A short shaft in a robot's wrist runs in two small ball bearings. An end screw draws the bearings' inner rings and a gear against a collar on the shaft, and a spacer has to pass that force from one inner ring to the other.

- Shaft: 10 mm.
- Bearings: 10 x 22 x 6. Their inner rings have flat faces up to 14 mm across; beyond that come the seals, which must not be touched.
- The outer rings sit against a fixed shoulder 8 mm wide, with an 18 mm hole through it.
- The M4 end screw can pull with up to 7 kN.
- It turns with the shaft, shielded from dirt.
- 300 pieces a year.

The spacer is a plain ring, 8 mm long, the same as the shoulder between the outer rings. If it were shorter, the end screw would load the balls sideways; if longer, it would push the outer rings off their shoulder. Its length is therefore the one dimension that matters, and both ends are faced.

The bore is 10.2, so it slides over the shaft without guiding on it. The outside is 13 mm: that bears on the inner rings' faces, stays off the seals, and clears the 18 mm hole by 2.5 mm all round.

The section is 51 mm², so 7 kN presses it with about 140 MPa, well within C45. Drawn bar already has the right outside, which leaves only drilling and facing.

CAD program (CadQuery, mm):

```python
"""Input spacer."""

import cadquery as cq

SMALL_BEARING_BORE, SMALL_BEARING_WIDTH = 10, 6
SHAFT_COLLAR = 13
TRUNNION_END = 91
J6_MODULE = 1
J6_GEAR_TEETH = 72
J6_PINION_TEETH = 16
PINION_Y = -J6_MODULE * (J6_GEAR_TEETH + J6_PINION_TEETH) / 2
EAR_Y = -66
MITRE_BACK = 27


def spacer(length):  # between the inner rings of two small bearings
    return (
        cq.Workplane("XY")
        .circle(SHAFT_COLLAR / 2)
        .circle(SMALL_BEARING_BORE / 2 + 0.1)
        .extrude(length)
    )


TRUNNION_L, TRUNNION_SEAT = TRUNNION_END + EAR_Y, EAR_Y - PINION_Y + MITRE_BACK
INPUT_SPACER_L = TRUNNION_L - TRUNNION_SEAT - 2 * SMALL_BEARING_WIDTH

result = spacer(INPUT_SPACER_L)
```
